Opening a high-voltage supply for service must cut its output, so the removable top of the case carries a plastic striker, 20 mm across and 79 mm long, which hangs from one M3 screw and holds an interlock switch shut; its axis is 47 mm behind the front edge and 180 mm left of the centre line, seen from the front. The case is 542 mm long and 504 mm wide, its rim is 131 mm high under a limit of 133.35 mm, and M3 nuts in the rim stand at 44.5 mm pitch, centred: 12 along each side, 8.5 mm in, and 11 along each end, 11.5 mm in at the front and 13 mm at the rear. With the top lifted off, the striker may be pushed sideways with 100 N; the top must also conduct to the rim for earthing and keep fingers out, in air of 5 to 40 °C, and 400 are made a year.

Only 2.35 mm is free above the rim, so nothing may stand up from the top. I use a flat 2 mm sheet of 6061-T6 aluminium, punched and countersunk, with no bends, as the rim already has the nuts. It stays bare, and 46 screws press it onto the rim so that the seam conducts.

The thickness suits the screws. An M3 countersunk head is 1.86 mm high and lies wholly within 2 mm. The 3.8 mm holes leave 0.4 mm round each screw.

That clearance also guards the interlock. If the cover is turned end for end, either the end rows or the side rows miss their nuts by 1.5 mm, or both by 0.75 mm, so the screws cannot all go in with the striker away from its switch.

A 47th countersunk hole takes the striker's screw. The load on the striker decides the alloy. Under 100 N at its tip the sheet reaches an estimated 6 × 7900 N·mm / (2π × 10 mm × (2 mm)²) = 189 MPa round the striker's rim. That is 1.2 times the 160 MPa that 5052-H32 is sure to bear before it yields, and in such a sheet the striker may stay crooked. I therefore use 6061-T6, which suits a part with no bends. Its 240 MPa brings the load to 0.8 of yield, which is a thin margin and still to be tested.

The part in CadQuery (millimetres):

```python
"""Cover. The origin is the middle of its outer face; the front edge is at -X, and +Y is left, seen from the front."""

import cadquery as cq


def row(count, pitch):
    return [(i - (count - 1) / 2) * pitch for i in range(count)]


L = 542
W = 504
LID_T = 2  # of 6061-T6: 5052-H32 would yield round the striker
SCREW_PITCH, SCREW_EDGE = 44.5, 8.5
FRONT_EDGE, REAR_EDGE = 11.5, 13  # unlike, so that the cover takes its screws one way round only
SINK_D = 6.72
LID_HOLE = 3.8
STRIKER_AT = (-224, 180)
LONG_ROW, END_ROW = row(12, SCREW_PITCH), row(11, SCREW_PITCH)
RIM = [(x, s * (W / 2 - SCREW_EDGE)) for s in (-1, 1) for x in LONG_ROW] + [(x, y) for x in (FRONT_EDGE - L / 2, L / 2 - REAR_EDGE) for y in END_ROW]
screws = RIM + [STRIKER_AT]

result = (
    cq.Workplane("XY")
    .rect(L, W)
    .extrude(-LID_T)
    .pushPoints(screws)
    .cskHole(LID_HOLE, SINK_D, 90)
)
```
